One end of a 24 V battery case has to be closed, and all leads leave through it. Heights are from the case's underside, sideways sizes from its middle.

1. The case is a folded steel trough: floor 6 mm thick, inner walls at ±114 mm up to 180 mm, inside bends of 8 mm radius.
2. A folded lid covers it. Its underside is at 333 mm and its inner sides are at ±120 mm.
3. Two power cables, 13 mm thick, leave in M25 glands with lock nuts: at −62 mm, 225.5 mm up, and at −2 mm, 293.5 mm up.
4. A data coupler with an M12 × 1 body sits at +85 mm, 290 mm up, with no nut behind it.
5. The cables get tugged when the battery is slid out.

Yearly need: 150.

This is a flat wall with three holes, so it is laser cut from S235 and welded into the trough. I take 6 mm sheet: it matches the trough for welding, stands up to a tug on the cables, and gives the coupler six turns of its M12 × 1 thread, which is why that needs no nut.

The plate is 228 mm wide and runs from the trough's floor to the lid, 6 to 333 mm up. Its lower corners have a 9 mm radius, 1 mm more than the bends, so it seats on floor and walls without grinding. The gland holes are 25.5 mm, for lock nuts inside.

The sides run straight up. Above the trough's walls that leaves a 6 mm gap to the lid on each side: too narrow for a finger, but open to dust. I accept it for the simple outline.

The part in CadQuery (millimetres):

```python
"""Battery lead end."""

import cadquery as cq

COUPLER_D = 12
PACK_W = 240
PACK_T = 6
PACK_R = 8
PACK_LID_T = 2
CELL = (54, 174, 207)
LINER_T = 1
POLE_Y = 62
POLE_H = 4
CELL_Z = PACK_T + LINER_T
POLE_TOP = CELL_Z + CELL[2] + POLE_H
PACK_TOP = 335
BRIDGE_Z = (116, 250)
LUG_AXIS = 7.5
FUSE_PITCH = 60
FUSE_H = 30
STUD_SEAT = 6
GLAND_D = 25
DATA_PORT = (85, 290)

PACK_LUGS = [(-POLE_Y, POLE_TOP), (FUSE_PITCH - POLE_Y, BRIDGE_Z[1] + FUSE_H + STUD_SEAT)]  # minus and plus
GLANDS = [(y, z + LUG_AXIS) for y, z in PACK_LUGS]


def make_battery_end():
    return (
        cq.Workplane("XY", origin=(0, 0, PACK_T))
        .box(PACK_T, PACK_W - 2 * PACK_T, PACK_TOP - PACK_LID_T - PACK_T, centered=(True, True, False))
        .edges("|X and <Z")
        .fillet(PACK_R + 1)
    )


bores = (
    cq.Workplane("YZ", origin=(-PACK_T / 2, 0, 0))
    .pushPoints(GLANDS)
    .circle((GLAND_D + 0.5) / 2)
    .pushPoints([DATA_PORT])
    .circle(COUPLER_D / 2)
    .extrude(PACK_T)
)

result = make_battery_end().cut(bores)
```
